To nudge a pane sideways, the chassis of a glass lifting robot slides on its front axle carrier, 50 mm each way from the middle at 8 mm/s. Two parallel round guides join the carrier's two side plates. The plates are 12 mm thick, their inner faces stand 205 mm either side of the middle, and each has a reamed 25 mm hole for the guide. On the chassis, two plain lined bushes of 30 mm bore run on each guide, centred 140 mm either side of the chassis middle. A guide carries up to 5 kN, shared by its two bushes. It must also hold the side plates at their distance. Road water and grit reach it. Design this guide; 300 are needed a year.

With the chassis fully to one side, the bushes press at 190 and 90 mm from the middle, 2.5 kN each. The far plate then takes 1.89 kN, and the bending moment 115 mm from it is 217 N m. On the 30 mm diameter that the bushes set, this is 82 MPa, so stiffness and wear matter more than strength.

The bar is turned from hardened shaft steel and chromed, which gives the bushes a hard surface that resists rust. The 30 mm length is exactly 410 mm, so its shoulders set the distance between the side plates.

Each end steps down to 24.97 mm for the reamed hole. The step is 11.5 mm long, half a millimetre less than the plate, so a washer clamps the plate against the shoulder and not the bar's end. An M10 thread 20 mm deep in each end takes the clamping bolt.

CAD program (CadQuery, mm):

```python
"""Guide bar, stood on one end at z = 0; the carrier's middle is at z = 216.5."""

import math
import cadquery as cq

HEAVY = 12
LEAD_IN = 0.5
BAR_D = 30
CARRIER_X = 205
GUIDE_SEAT = 25

seat_d, seat_run = GUIDE_SEAT - 0.03, HEAVY - 0.5
length = 2 * CARRIER_X + 2 * seat_run

# Blind M10 thread, with the core hole three pitches deeper and its drill point
size, pitch, depth = 10, 1.5, 20
core, deep = (size - pitch) / 2, depth + 3 * pitch
tapped = (
    cq.Workplane("XZ")
    .polyline([
        (0, 0),
        (size / 2, 0),
        (size / 2, depth),
        (core, depth),
        (core, deep),
        (0, deep + core / math.tan(math.radians(59))),
    ])
    .close()
    .revolve(360, (0, 0, 0), (0, 1, 0))
)

seats = (
    cq.Workplane("XY")
    .circle(seat_d / 2)
    .extrude(length)
    .faces("<Z or >Z")
    .edges()
    .chamfer(LEAD_IN)
)

bar = (
    cq.Workplane("XY", origin=(0, 0, seat_run))
    .circle(BAR_D / 2)
    .extrude(2 * CARRIER_X)
    .faces("<Z or >Z")
    .edges()
    .chamfer(LEAD_IN)
)

result = (
    bar.union(seats)
    .cut(tapped)
    .cut(tapped.mirror("XY", (0, 0, length / 2)))
)
```
